This part roofs the open hull of an outdoor inspection robot and keeps rain off its electronics. 25 a year.

Datum: hull centre, x rearward, z from the ground.
- Hull outside: 450 × 348. Its rim runs through (-225, 200.4), (-62, 265.7), (145, 265.7) and (225, 195.4).
- Foam tape on the rim, squeezed to 3.3 mm.
- M4 threads in the hull: each side at (-81, 250), (-24, 258.5) and (111, 258.5); front at z 192.5, y 0 and ±147; rear at z 187.5, y ±147.
- A separately made trough, 155 wide inside with its floor at z 211, is joined in along the centre. It runs from the front slope out through the rear end, where it brings its own piece of slope and edge. The robot's scissor lift stands on its floor, so the lift's weight and load pass through the roof to the hull.
- Two antenna jacks with 6.35 mm threads at x 203, y ±118.
- An access opening of 30 × 44 at x -163, y 124, with a lid on four M3 screws, 42 × 60 apart.
- Tyres turn beyond y ±190.
- The hull is welded and coated, so its sizes stray. The roof comes off for service.

The roof must follow the rim at a constant distance, so that the foam is squeezed evenly. One sheet of 2 mm 5052-H32 is laser-cut and bent to a front slope, a flat and a rear slope, 5.3 mm above the rim: 3.3 of foam and 2 of metal.

A 19 mm lip, broken where the trough runs out, by gaps of about 3 mm at the four corners and by narrow seams at the ridges, overlaps the hull by about 14 mm, sheds rain and takes the screws. It stands 0.8 mm off the hull on each side, and its M4 holes are 5.5 mm, because two welded and coated boxes never match exactly. At 353.6 mm overall it stays well inside the tyres.

The side lips are folded first, in three lengths that meet with 0.2 mm seams and 1 mm reliefs, so that the roof's bends can then be made across them. This leaves eight notches in the roof's edge, up to 5 mm wide, at the corners and at the ends of both ridges. They reach 1.2 mm in over the hull's outer face, where only the foam would stop the rain. So they are TIG welded shut, with filler over a copper backing, and ground flush inside and out before powder coating; the foam then lies flat across them. The program draws them open, as the sheet is folded. The trough's slot is 155 mm wide and open at the rear; the trough is welded into it before powder coating, and its upright walls then stiffen the roof under the lift. Holes of 4.2 mm round the access opening take clinch nuts, since 2 mm of sheet is thin for an M3 thread.

CAD program (CadQuery, mm):

```python
"""Cover. Front slope, flat and rear slope with a lip all round, and a slot from the rear that the trough is welded into.

The notches that the bend reliefs leave in the roof's edge are welded shut and ground flush; they are drawn open.
"""

import math

import cadquery as cq

CLINCH = {3: (4.2, 6.3, 1.5), 4: (5.4, 7.9, 2), 5: (6.4, 8.7, 2)}  # clinch nuts: shank, body, height
SEAM = 0.2  # between two flanges at a folded corner
RELIEF = 1  # a bend stops this far short of the next one
HULL_L = 450
HULL_W = 348
COVER_T, COVER_PLAY, LIP, LIP_HOLE = 2, 0.8, 19, 5.5  # play and oversize holes take up what two welded and coated boxes stray
COVER_X, COVER_Y = HULL_L / 2 + COVER_PLAY + COVER_T, HULL_W / 2 + COVER_PLAY + COVER_T
TOP_Z, RIDGE_X, KNEE_Z = 271, (-63, 147), (205, 200)  # front, rear
ROOF = [(-COVER_X, KNEE_Z[0]), (RIDGE_X[0], TOP_Z), (RIDGE_X[1], TOP_Z), (COVER_X, KNEE_Z[1])]
TROUGH_W, TROUGH_Z = 155, 211
LIP_SCREW_DROP, LIP_SCREW_X, LIP_SCREW_Y = 12.5, (-86, -24, 111), (-147, 0, 147)  # all clear of the tyres
HATCH_AT = (-163, 124)
HATCH_SCREWS = (42, 60)
HATCH_OPENING = (30, 44)
ANTENNA_X = 203
ANTENNA_Y = 118
SIDES = (-1, 1)


def shifted(points, distance):
    """A polyline moved to its right, with mitred corners."""
    ways = [(cq.Vector(*b) - cq.Vector(*a)).normalized() for a, b in zip(points, points[1:])]
    normals = [cq.Vector(w.y, -w.x) for w in ways]
    pairs = zip(normals[:1] + normals, normals + normals[-1:])
    moved = [cq.Vector(*p) + (a + b) * (distance / (1 + a.dot(b))) for p, (a, b) in zip(points, pairs)]
    return [(p.x, p.y) for p in moved]


def on_roof(x, y, below=0):
    """The plane on the cover at x, y, with z pointing out of it, or so far under its outer face."""
    a, b = next((a, b) for a, b in zip(ROOF, ROOF[1:]) if x <= b[0])
    along = cq.Vector(b[0] - a[0], 0, b[1] - a[1]).normalized()
    out = cq.Vector(-along.z, 0, along.x)
    at = cq.Vector(x, y, a[1] + (x - a[0]) * along.z / along.x) - out * below
    return cq.Plane(at, along, out)


def roof_x(z):
    """Where the front slope has the height z."""
    a, b = ROOF[:2]
    return a[0] + (z - a[1]) * (b[0] - a[0]) / (b[1] - a[1])


HATCH = on_roof(*HATCH_AT)

reach = 2 * COVER_T
outline = [(-COVER_X, KNEE_Z[0] - LIP), *ROOF, (COVER_X, KNEE_Z[1] - LIP)]
inner = shifted(outline, COVER_T)
tangent, hem = shifted(outline, reach)[1:-1], shifted(ROOF, LIP)

# the roof and its end lips, bent to an inside radius of one thickness
cover = (
    cq.Workplane("XZ", origin=(0, COVER_Y - reach, 0))
    .polyline(outline + inner[::-1])
    .close()
    .extrude(2 * (COVER_Y - reach))
)
for line, radius in ((inner, COVER_T), (outline, 2 * COVER_T)):
    for x, z in line[1:-1]:
        cover = cover.edges(cq.selectors.NearestToPointSelector((x, 0, z))).fillet(radius)

# the side lips, each with its bend
for k in range(3):
    a, b = (cq.Vector(x, 0, z) for x, z in tangent[k:k + 2])
    along = (b - a).normalized()
    first, last = a + along * RELIEF, b - along * RELIEF
    low = [cq.Vector(x, 0, z) + along * (e * SEAM / 2) for (x, z), e in zip(hem[k:k + 2], (1, -1))]
    if k == 0:
        low[0] = low[0] + along * ((first.x - low[0].x) / along.x)
    if k == 2:
        low[1] = low[1] + along * ((last.x - low[1].x) / along.x)
    middle = math.sqrt(0.5)
    bend = (
        cq.Workplane(cq.Plane(first + cq.Vector(0, COVER_Y - reach, 0), (0, 1, 0), along))
        .moveTo(0, reach)
        .threePointArc((reach * middle, reach * middle), (reach, 0))
        .lineTo(COVER_T, 0)
        .threePointArc((COVER_T * middle, COVER_T * middle), (0, COVER_T))
        .close()
        .extrude((last - first).Length)
    )
    wall = (
        cq.Workplane("XZ", origin=(0, COVER_Y, 0))
        .polyline([(p.x, p.z) for p in (low[0], low[1], last, first)])
        .close()
        .extrude(COVER_T)
    )
    flange = bend.union(wall)
    cover = cover.union(flange).union(flange.mirror("XZ"))

for e, knee in zip(SIDES, KNEE_Z):  # the end lips run out to the corners
    cover = cover.union(
        cq.Workplane("XY", origin=(e * (COVER_X - COVER_T / 2), 0, knee - LIP))
        .box(COVER_T, 2 * COVER_Y, LIP - reach, centered=(True, True, False))
    )

# slot for the trough
cover = cover.cut(
    cq.Workplane(on_roof(roof_x(TROUGH_Z), 0))
    .box(2 * HULL_L, TROUGH_W, HULL_L, centered=(False, True, True))
)

# hatch opening and its screws
opening = cq.Sketch().rect(*HATCH_OPENING).vertices().fillet(5)
cover = cover.cut(cq.Workplane(HATCH).placeSketch(opening).extrude(-COVER_T))
cover = cover.cut(
    cq.Workplane(HATCH)
    .rect(*HATCH_SCREWS, forConstruction=True)
    .vertices()
    .circle(CLINCH[3][0] / 2)
    .extrude(-COVER_T)
)

# lip screws, through both sides and then through each end
drops = [on_roof(x, 0, LIP_SCREW_DROP).origin for x in LIP_SCREW_X]
cover = cover.cut(
    cq.Workplane("XZ", origin=(0, COVER_Y, 0))
    .pushPoints([(p.x, p.z) for p in drops])
    .circle(LIP_HOLE / 2)
    .extrude(2 * COVER_Y)
)
for e, knee in zip(SIDES, KNEE_Z):
    cover = cover.cut(
        cq.Workplane("YZ", origin=(e * COVER_X, 0, knee - LIP_SCREW_DROP))
        .pushPoints([(y, 0) for y in LIP_SCREW_Y])
        .circle(LIP_HOLE / 2)
        .extrude(-e * COVER_T)
    )

# antennas
cover = cover.cut(
    cq.Workplane(on_roof(ANTENNA_X, 0))
    .pushPoints([(0, s * ANTENNA_Y) for s in SIDES])
    .circle(6.5 / 2)
    .extrude(-COVER_T)
)

result = cover
```
